This link joins a robot's roll drive to its tilting wrist. Origin: where roll axis x and tilt axis y cross; mm; 1,500 a year.

- Roll drive: face at x = -280, 130 spigot, eight M8 on a 100 circle.
- Tilt drive: output face at y = 90, twelve M8 on an 80 circle, 12 mm centring pin.
- Opposite support: a bearing stub from outside, flange 90 × 6 flush at y = -96, 60 journal, six M5 on a 76 circle.
- The tilting body, 73 in radius, reaches y = -72 and swings 119° each way.
- Two coaxial shafts enter along x, in 52 and 24 mm bearings. Bevel gears pass their drives to cross shafts at x = -212 and -154.25, in 52 mm bearings, which leave at y = -96 for belts.
- The gears need grease and access.
- Also on the face at y = -96: a belt cover on six M5, a bearing retainer on four M4, two belt idlers on one M6 each, and an M10 gauge cartridge for the tilt axis's zero. The roll axis's gauge feels a notch at x = -283.5, y = -120.
- Load: 60 kg, 320 ahead and 180 aside; peaks of 600 N m about both axes.
- Low mass: it hangs far out on the arm.

Gears inside and bearings on two crossing axes ask for a hollow body, and mass counts, so this is an A356 sand casting aged to T6. Sand cores form the gear room, which no drawn mould could release. Four sides are then milled, so the bearing seats are cut true to one another.

The tilt drive's torque enters through one cheek only. That cheek is 26 mm thick, with a recess 12 mm deep that sinks the screw heads and leaves 14 mm under them. The other cheek carries the stub and is 20 mm thick; its inner face clears the tilting body by 4 mm.

Between the cheeks, two sloping faces lie 82 mm from the tilt axis. At 119° the body's flank comes to rest 9 mm from them, with room for a small buffer. An oval opening in the side gives access to the bevel gears for greasing.

The part in build123d (millimetres):

```python
"""Wrist fork.

A4 is the roll axis, A5 the tilt axis and A6 the tool's own axis; the swivel housing is the tilting body.
"""

import math
from functools import cache
from typing import NamedTuple
from build123d import *

X, Y, Z = Vector(1, 0, 0), Vector(0, 1, 0), Vector(0, 0, 1)
SHOULDER_X, SHOULDER_Z = 350, 815
LINK_LENGTH = 850
ARM_RISE, ARM_LENGTH = 145, 820
FLANGE_X = 170
RANGE = {"A1": (-185, 185), "A2": (-135, 35), "A3": (-120, 158), "A4": (-350, 350), "A5": (-119, 119), "A6": (-350, 350)}
LIGHT_STOCK = 2.5  # machining allowance on the wrist's castings
LEAD = 0.5  # lead-in chamfers
BEARING_GRIP = 0.012  # one ring of each bearing is pressed: N7 in its housing, or m5 on its shaft
PIN_HOLE = {3: 2.98, 6: 5.97, 8: 7.97, 12: 11.96, 20: 19.96}  # reamed for a pressed dowel
DRAFT_ANGLE = 2
DRAFT = math.tan(math.radians(DRAFT_ANGLE))
PITCH = {3: 0.5, 4: 0.7, 5: 0.8, 6: 1, 8: 1.25, 10: 1.5, 12: 1.75, 16: 2}  # ISO 261
CLEARANCE = {3: 3.4, 4: 4.5, 5: 5.5, 6: 6.6, 8: 9, 10: 11, 12: 13.5, 16: 17.5}  # ISO 273


class Reducer(NamedTuple):
    """A cycloidal reducer. z = 0 is the face on which its case is screwed down; the output looks toward +z."""
    flange_d: float
    flange_t: float
    body_d: float
    spigot: float
    front: float
    out_d: float
    out_z: float
    bore: float
    case_screws: tuple  # count, thread, pitch circle
    out_screws: tuple


ROLL_REDUCER = Reducer(214, 16, 160, 40, 16, 130, 21, 46, (24, 6, 197), (8, 8, 100))  # A4
WRIST_REDUCER = Reducer(146, 10, 120, 28, 24, 100, 28, 30, (18, 5, 134), (12, 8, 80))  # A5 and A6
BEARINGS = {"6000": (10, 26, 8), "6901": (12, 24, 6), "6904": (20, 37, 9), "6304": (20, 52, 15), "6905": (25, 42, 9), "6907": (35, 55, 10),
            "6303": (17, 47, 14), "6812": (60, 78, 10), "HK1210": (12, 16, 10), "HK1216": (12, 18, 16)}  # ISO 15; drawn cups ISO 3245
NOTCH_W = 5
NOTCH_L = 8
A1_SEAT_Z = 508
A2_SEAT_Y = -54
A3_SEAT_Y = -64
NOSE_X = 495
A4_GAUGE_R = 120
WRIST_RING = (24, 176, 32)  # the wrist housing's flange, its spigot's diameter and length
A4_SEAT_X = NOSE_X + WRIST_RING[0]
FORK_SEAT_X = A4_SEAT_X + ROLL_REDUCER.out_z - ARM_LENGTH
FORK_ROOT_X, FORK_ROOT_D, CHEEK_R = FORK_SEAT_X - 3.5, 182, 67
FORK_ROWS = [(-268, -88, 88, 88, 86), (-235, -90, 89, 80, 66), (-200, -90, 91, 70, 42), (-150, -90, 96, 62, 28), (-88, -90, 100, 56, 22)]
FORK_THROAT = 82  # from the A5 axis to the faces that the swivel housing swings up to
THIN_CHEEK, THICK_CHEEK = (90, 116), (-76, -96)
CHEEK_RECESS, CHEEK_PAD = (98, 12), 96
CROSS_X = {"A5": -212, "A6": -154.25}  # 565-5M and 450-5M on 28 teeth, with 1 and 1.5 of slack
IDLER_AT, IDLER_THROW = {"A6": (-104, 8), "A5": (-60, 8)}, 4
BELT_COVER_TAIL = 47
OVAL_COVER, OVAL_X, OVAL_Y = (54, 78), -204.5, 94
A5_SEAT_Y = 62
A6_SEAT_X = 108
BEVEL = (2, 22, 9, 36)  # module, teeth, face, apex to back
GEAR_SPACER = 2  # between a long shaft's gear and its bearing, picked to set the backlash
TRUNNION_FLANGE, TRUNNION_SCREWS = (90, 6), (6, 5, 76)
SLOT_LEAD = 1.4


def facing(at, out, along=None):
    """The plane through a point that looks toward out."""
    out = Vector(out).normalized()
    along = along or (Y if abs(out.X) > 0.9 else X)
    return Plane(origin=Vector(at), x_dir=along - out * along.dot(out), z_dir=out)


def polar(r, angle):
    return r * math.cos(math.radians(angle)), r * math.sin(math.radians(angle))


def circle(plane, screws, z=0, start=None):
    """The points of a screw circle (count, thread, diameter) at height z over a plane; they straddle its x axis."""
    count, _, d = screws
    start = 180 / count if start is None else start
    return [plane.from_local_coords((*polar(d / 2, start + k * 360 / count), z)) for k in range(count)]


def over(plane, z, points=((0, 0),)):
    """Points at height z over a plane."""
    return [plane.from_local_coords((u, v, z)) for u, v in points]


def corner_arcs(corners):
    """For each corner (u, v, radius) of a polygon: where its rounding begins, the corner, where it ends, and the angle that it turns."""
    points = [Vector(c[0], c[1]) for c in corners]
    for k, corner in enumerate(corners):
        here, back, ahead = points[k], points[k - 1] - points[k], points[(k + 1) % len(points)] - points[k]
        turn = math.pi - math.radians(back.get_angle(ahead))
        reach = (corner[2] if len(corner) > 2 else 0) * math.tan(turn / 2)
        yield here + back.normalized() * reach, here, here + ahead.normalized() * reach, turn


def outline(corners, plane=Plane.XY, flowing=False):
    """A polygon with rounded corners, as a face. flowing: its corners are curves that a smooth loft can run through."""
    arcs, edges = list(corner_arcs(corners)), []
    for (begin, corner, end, turn), following in zip(arcs, arcs[1:] + arcs[:1]):
        if begin != end and flowing:
            pull = 4 / 3 * math.tan(turn / 4) / math.tan(turn / 2)
            edges.append(Edge.make_bezier(begin, begin + (corner - begin) * pull, end + (corner - end) * pull, end))
        elif begin != end:
            chord = (begin + end) / 2
            edges.append(Edge.make_three_point_arc(begin, chord + (corner - chord) / (1 + 1 / math.cos(turn / 2)), end))
        if (following[0] - end).length > 1e-4:
            edges.append(Edge.make_line(end, following[0]))
    return plane * Face(Wire(edges))


def hull(circles, plane=Plane.XY, inset=0):
    """The outline of a band drawn round circles (u, v, radius), given anticlockwise."""
    rounds = [(Vector(u, v), r - inset) for u, v, r in circles]
    normals = [math.degrees(math.atan2((b - a).Y, (b - a).X) - math.acos((ra - rb) / (b - a).length))
               for (a, ra), (b, rb) in zip(rounds, rounds[1:] + rounds[:1])]
    edges = []
    for k, ((a, ra), (b, rb)) in enumerate(zip(rounds, rounds[1:] + rounds[:1])):
        come, go = normals[k - 1], normals[k]
        edges.append(Edge.make_three_point_arc(*(a + Vector(polar(ra, t)) for t in (come, come + (go - come) % 360 / 2, go))))
        edges.append(Edge.make_line(a + Vector(polar(ra, go)), b + Vector(polar(rb, go))))
    return plane * Face(Wire(edges))


def side_view(y):
    """The plane at y whose u and v are x and z."""
    return Plane.XZ.offset(-y)


def spun(profile, plane=Plane.XY):
    """A body of revolution about a plane's normal, from its profile (r, z, radius)."""
    with BuildPart() as body:
        revolve(outline(profile, Plane.XZ), Axis.Z)
    return plane * body.part.solid()


def tube(bore, d, z0, z1, plane=Plane.XY):
    return spun([(bore / 2, z0), (d / 2, z0), (d / 2, z1), (bore / 2, z1)], plane)


def boss(plane, d, height, edge=3):
    """A cast boss with draft, whose top lies in the plane."""
    return spun([(0, -height), (d / 2 + height * DRAFT, -height), (d / 2, 0, edge), (0, 0)], plane)


def lug(plane, width, length, height, radius=6, edge=0):
    """A cast pad with draft, whose top lies in the plane."""
    with BuildPart() as body:
        with BuildSketch(Plane.XY.offset(-height)):
            RectangleRounded(width + 2 * height * DRAFT, length + 2 * height * DRAFT, radius + height * DRAFT)
        extrude(amount=height, taper=DRAFT_ANGLE)
        if edge:
            fillet(body.faces().sort_by(Axis.Z)[-1].edges(), edge)
    return plane * body.part.solid()


def slab(face, way):
    return Solid.extrude(face, way)


def oval(plane, width, height, depth):
    """A slot-shaped prism that stands on a plane."""
    r = min(width, height) / 2
    return slab(hull([(r - width / 2, r - height / 2, r), (width / 2 - r, height / 2 - r, r)], plane), plane.z_dir * depth)


def faired(rows, count, level_ends=False):
    """Rows at even steps, on curves that pass through the given ones and never overshoot them."""
    rates = [[(v - u) / (b[0] - a[0]) for u, v in zip(a, b)] for a, b in zip(rows, rows[1:])]
    level = [1] + [0] * (len(rows[0]) - 1)
    slopes = [level if level_ends else rates[0],
              *([2 * p * q / (p + q) if p * q > 0 else 0 for p, q in zip(a, b)] for a, b in zip(rates, rates[1:])),
              level if level_ends else rates[-1]]
    for i in range(count):
        x = rows[0][0] + (rows[-1][0] - rows[0][0]) * i / (count - 1)
        k = max(n for n in range(len(rows) - 1) if rows[n][0] <= x)
        h = rows[k + 1][0] - rows[k][0]
        t = (x - rows[k][0]) / h
        yield [(1 + 2 * t) * (1 - t) ** 2 * a + t * (1 - t) ** 2 * h * p + t * t * (3 - 2 * t) * b + t * t * (t - 1) * h * q
               for a, b, p, q in zip(rows[k], rows[k + 1], slopes[k], slopes[k + 1])]


class Cut(NamedTuple):
    """A machined feature, repeated at several points of a finished face that looks toward out.

    kind: face (round, or (length, width)), seat (a bored fit with its lead-in), pocket ((length, width, radius)),
    slot (a pocket with a lead-in), spot (a counterbore or spot face), hole, reamed, tapped (depth is the full thread's),
    notch (a V of that width), flute (an end mill's track), deburr (a chamfer on a hole's far edge).
    """
    kind: str
    name: str
    at: list
    out: Vector
    size: object
    depth: float = 0
    cored: float = 0  # the opening that is there already
    above: float = 0  # metal that stands over the points
    pitch: float = 0  # of a fine thread
    run: Vector = None  # the cutter's way along a notch or flute

    @property
    def lead(self):
        return self.pitch or PITCH[self.size]

    @property
    def drilled(self):
        """Diameter and depth of the drilled hole."""
        if self.kind == "tapped":
            return round(self.size - self.lead + 0.001, 1), self.depth + 3 * self.lead
        return (round(self.size - 0.2, 1), self.depth + 0.5) if self.kind == "reamed" else (self.size, self.depth)


FACE_MILL = 63


def bearing_seat(number, pressed=True):
    """Bore and depth of a bearing's seat: N7, or H7 for a ring that is pushed in."""
    return BEARINGS[number][1] - BEARING_GRIP * pressed, BEARINGS[number][2]


def gauge_thread(axis, seat, wall):
    """The thread of a gauge cartridge, through its wall."""
    return Cut("tapped", f"{axis} gauge cartridge", [seat.origin], seat.z_dir, 10, wall + 3)


def gauge_notch(axis, point, out, along):
    return Cut("notch", f"{axis} gauge notch", [point], out, NOTCH_W, run=along.normalized() * NOTCH_L)


def rounded(length, width, radius, z=0, grown=0):
    """A rectangle with round corners, at height z."""
    return outline([(u * (length / 2 + grown), v * (width / 2 + grown), radius + grown) for u, v in ((-1, -1), (1, -1), (1, 1), (-1, 1))], Plane.XY.offset(z))


def cutter(cut):
    """What a feature takes away, about its own origin."""
    top = cut.above + 0.5
    if isinstance(cut.size, tuple):
        sides = (*cut.size, FACE_MILL / 2)[:3]
        room = slab(rounded(*sides, -cut.depth), Z * (cut.depth + top))
        if cut.kind == "slot":
            room += Solid.make_loft([rounded(*sides, z, z + SLOT_LEAD).outer_wire() for z in (-SLOT_LEAD - 1, top)], ruled=True)
        return room
    r = cut.size / 2
    if cut.kind == "deburr":
        return spun([(0, -cut.depth), (r + LEAD, -cut.depth), (r - LEAD, 2 * LEAD - cut.depth), (0, 2 * LEAD - cut.depth)])
    if cut.run:
        side = [(0, -r), (r + top, top)] if cut.kind == "notch" else [(0, -cut.depth), (r, -cut.depth), (r, top)]
        half, way = outline([*side, (0, top)], Plane.YZ.offset(cut.run.length / 2)), X * -cut.run.length
        ends = [Solid.revolve(half, 180, Axis(way / -2, -Z)), slab(half, way)]
        return ends[0].fuse(ends[1], *(part.rotate(Axis.Z, 180) for part in ends))
    mouth = [(r, -LEAD), (r + LEAD, 0), (r + LEAD, top)] if cut.kind == "seat" else [(r, top)]
    floor = [(0, -cut.depth), (r, -cut.depth)]
    if cut.kind in ("tapped", "reamed"):
        d, depth = cut.drilled
        floor = [(0, -depth), (d / 2, -depth), (d / 2, -cut.depth), (r, -cut.depth)]
    return spun([*floor, *mouth, (0, top)])


def machine(cuts):
    """Cuts the features into the part that is being built: faces first, then spot faces, seats and holes."""
    for kinds in (("face", "pocket", "slot"), ("spot",), ("seat",), ("hole", "tapped", "reamed"), ("notch", "flute", "deburr")):
        tools = [facing(p, cut.out, cut.run) * tool for cut in cuts if cut.kind in kinds for tool in [cutter(cut)] for p in cut.at]
        if tools:
            add(tools, mode=Mode.SUBTRACT)


SEAT = {"A1": facing((0, 0, A1_SEAT_Z), -Z), "A2": facing((SHOULDER_X, A2_SEAT_Y, SHOULDER_Z), -Y), "A3": facing((0, A3_SEAT_Y, 0), -Y),
        "A4": facing((A4_SEAT_X, 0, ARM_RISE), X), "A5": facing((0, A5_SEAT_Y, 0), Y), "A6": facing((A6_SEAT_X, 0, 0), X)}
OUTPUT = {"A1": SEAT["A1"], "A2": facing((0, A2_SEAT_Y, 0), -Y), "A3": facing((LINK_LENGTH, A3_SEAT_Y, 0), -Y),
          "A4": facing((A4_SEAT_X - ARM_LENGTH, 0, 0), X), "A5": SEAT["A5"], "A6": facing((A6_SEAT_X - FLANGE_X, 0, 0), X)}
SMALL_BUFFER = (18, 7, 5)
FORK_ROOT = facing((FORK_ROOT_X, 0, 0), -X)
BELT_FACE = side_view(THICK_CHEEK[1])
BELT_COVER_SIDE = [(CROSS_X["A5"], 0, BELT_COVER_TAIL), (0, 0, CHEEK_R)]
BELT_COVER_SCREWS = [(x, side * z) for x, z in ((39, 39), (-82, 52.5), (-182, 43)) for side in (1, -1)]
RETAINER_SCREWS = [(x, side * 22) for x in (CROSS_X["A5"] - 26, CROSS_X["A6"] + 26) for side in (1, -1)]
OVAL_SEAT = facing((OVAL_X, OVAL_Y, 0), Y)
OVAL_SCREWS = [(0, side * (OVAL_COVER[1] / 2 - 7)) for side in (1, -1)]
THROATS = [facing(Vector(u, 0, side * v) * FORK_THROAT, (-u, 0, -side * v), Y) for u, v in [polar(1, RANGE["A5"][1] + 90)] for side in (1, -1)]
FORK_BUFFER = facing(THROATS[0].origin + THROATS[0].y_dir * 108, THROATS[0].z_dir)
NOTCH_PLATE = facing((-222, 0, 82), Z, Y)
PILOT_X = CROSS_X["A6"] + BEVEL[3] + GEAR_SPACER  # the mouth of the A6 shaft's front bearing, which takes its gear's thrust
A4_NOTCH = FORK_ROOT.origin - Y * A4_GAUGE_R
A5_GAUGE = facing((-42, THICK_CHEEK[1], -36), -Y)  # under the belt cover


@cache
def fork_outside():
    with BuildPart() as fork:
        loft([outline([(right, -half, r), (left, -half, r), (left, half, r), (right, half, r)], Plane.YZ.offset(x), flowing=True)
              for x, right, left, half, r in faired(FORK_ROWS, 9)])
        for throat in THROATS:
            split(bisect_by=throat, keep=Keep.BOTTOM)
        fillet([e for e in fork.edges() if any(e in fork.faces().filter_by(throat)[0].edges() for throat in THROATS)], 8)
        add(spun([(0, -26), (80, -26), (FORK_ROOT_D / 2, -20, 3), (FORK_ROOT_D / 2, LIGHT_STOCK), (0, LIGHT_STOCK)], FORK_ROOT))
        with BuildPart() as cheek:
            extrude(hull([(-150, 0, 44), (0, 0, CHEEK_R)], side_view(THIN_CHEEK[1])), THIN_CHEEK[1] - THIN_CHEEK[0] - 1, -Y)
            chamfer(cheek.faces().sort_by(Axis.Y)[-1].edges(), 8)
            split(bisect_by=facing((-112, THIN_CHEEK[1], 0), (-0.36, 1, 0)), keep=Keep.BOTTOM)
            add(boss(side_view(THIN_CHEEK[1] - CHEEK_RECESS[1] + LIGHT_STOCK), CHEEK_RECESS[0] - 6, 12), mode=Mode.SUBTRACT)
        with BuildPart() as cheek:
            extrude(hull(BELT_COVER_SIDE, side_view(THICK_CHEEK[0])), THICK_CHEEK[0] - THICK_CHEEK[1] + LIGHT_STOCK, -Y)
            fillet(cheek.faces().sort_by(Axis.Y)[-1].edges(), 4)
        add([lug(NOTCH_PLATE, 20, 44, 16, 4), boss(facing((0, THIN_CHEEK[0] - LIGHT_STOCK, 0), -Y), CHEEK_PAD, 6, 1)])
        add(boss(FORK_BUFFER, 22, 20, 2))  # backs the buffer where it stands over the throat's edge
        add(lug(facing(A4_NOTCH + Vector(-LIGHT_STOCK, 14, 0), -X), 48, 20, 16, 6))
        add(oval(OVAL_SEAT.offset(-30), *OVAL_COVER, 30 + LIGHT_STOCK))
        for y in (-42, 42):  # ribs
            add(slab(outline([(-265, -76), (-205, -73, 40), (-140, -59), (-140, 59), (-205, 73, 40), (-265, 76)], side_view(y - 4)), Y * 8))
    return fork.part


@cache
def fork_room():
    with BuildPart() as room:
        extrude(outline([(-246, -52, 16), (-165, -46, 20), (PILOT_X - 2, -20, 8), (PILOT_X - 2, 20, 8), (-165, 46, 20), (-246, 52, 16)],
                        side_view(-31)), 96, Y)
        fillet(room.faces().filter_by(Axis.Y).edges(), 6)
        add(oval(OVAL_SEAT.offset(-40), OVAL_COVER[0] - 18, OVAL_COVER[1] - 28, 70))
        add(tube(0, 42, -50, 40, FORK_ROOT))
        add([tube(0, 42, -70, 30, facing((x, THICK_CHEEK[1], 0), -Y)) for x in CROSS_X.values()])
    return room.part


CROSS_MOUTHS = [(x, THICK_CHEEK[1], 0) for x in CROSS_X.values()]
FORK_CUTS = [
    Cut("face", "Root face", [FORK_ROOT.origin], -X, FORK_ROOT_D + 6, cored=40, above=LIGHT_STOCK),
    Cut("face", "Gauge ear", [A4_NOTCH + Y * 8], -X, 50, above=LIGHT_STOCK),
    Cut("seat", "A4 output seat", [FORK_ROOT.origin], -X, ROLL_REDUCER.out_d, 3.5, 40),
    Cut("spot", "Way for the bevel gears", [(FORK_SEAT_X, 0, 0)], -X, 48, 38),
    Cut("seat", "A5 tube bearing seat", [(FORK_SEAT_X, 0, 0)], -X, BEARINGS["6304"][1], 2 * BEARINGS["6304"][2], 48),
    Cut("spot", "Pilot bearing face", [(PILOT_X, 0, 0)], -X, 36, above=6),
    Cut("reamed", "Pilot bearing seat", [(PILOT_X, 0, 0)], -X, *bearing_seat("6901")),
    Cut("tapped", "A4 output screws", circle(OUTPUT["A4"], ROLL_REDUCER.out_screws, ROLL_REDUCER.out_z), -X, 8, 22),
    Cut("face", "Belt cover face", [(-85, THICK_CHEEK[1], 0)], -Y, (350, 160), above=LIGHT_STOCK),
    Cut("spot", "Ways for the bevel gears", CROSS_MOUTHS, -Y, 48, 68),
    Cut("seat", "Cross shaft bearing seats", CROSS_MOUTHS, -Y, BEARINGS["6304"][1], -THICK_CHEEK[1] - BEVEL[3], 48),
    Cut("seat", "Trunnion recess", [BELT_FACE.origin], -Y, TRUNNION_FLANGE[0] + 1, TRUNNION_FLANGE[1]),
    Cut("seat", "Trunnion seat", over(BELT_FACE, -TRUNNION_FLANGE[1]), -Y, BEARINGS["6812"][0], 15),
    Cut("tapped", "Trunnion screws", circle(BELT_FACE, TRUNNION_SCREWS, -TRUNNION_FLANGE[1], 0), -Y, 5, 16),
    Cut("tapped", "Belt cover screws", over(BELT_FACE, 0, BELT_COVER_SCREWS), -Y, 5, 13),
    Cut("tapped", "Retainer screws", over(BELT_FACE, 0, RETAINER_SCREWS), -Y, 4, 10),
    Cut("tapped", "Idler screws", over(BELT_FACE, 0, [(x + IDLER_THROW, z) for x, z in IDLER_AT.values()]), -Y, 6, 14.5),
    Cut("seat", "Cheek recess", [(0, THIN_CHEEK[1], 0)], Y, *CHEEK_RECESS),
    Cut("hole", "A5 output screws", circle(OUTPUT["A5"], WRIST_REDUCER.out_screws, THIN_CHEEK[1] - CHEEK_RECESS[1] - A5_SEAT_Y), Y, CLEARANCE[8], 18),
    Cut("reamed", "A5 centring pin", [(0, THIN_CHEEK[1] - CHEEK_RECESS[1], 0)], Y, PIN_HOLE[12], 18),
    Cut("pocket", "Oval cover seat", [OVAL_SEAT.origin], Y, (OVAL_COVER[0] + 2, OVAL_COVER[1] + 2, OVAL_COVER[0] / 2 + 1), above=6),
    Cut("tapped", "Oval cover screws", over(OVAL_SEAT, 0, OVAL_SCREWS), Y, 4, 9),
    gauge_notch("A4", A4_NOTCH, -X, Y), gauge_thread("A5", A5_GAUGE, THICK_CHEEK[0] - THICK_CHEEK[1]),
]
FORK_JIG = [Cut("tapped", "Buffer", [FORK_BUFFER.origin], FORK_BUFFER.z_dir, SMALL_BUFFER[2], 8)]

with BuildPart() as fork:
    add(fork_outside())
    add(fork_room(), mode=Mode.SUBTRACT)
    with Locations((-CHEEK_PAD / 2 - 1, THIN_CHEEK[0], 0)):
        Box(150, 10, 160, align=(Align.MIN, Align.MAX, Align.CENTER), mode=Mode.SUBTRACT)
    machine(FORK_CUTS + FORK_JIG)

result = fork.part
```
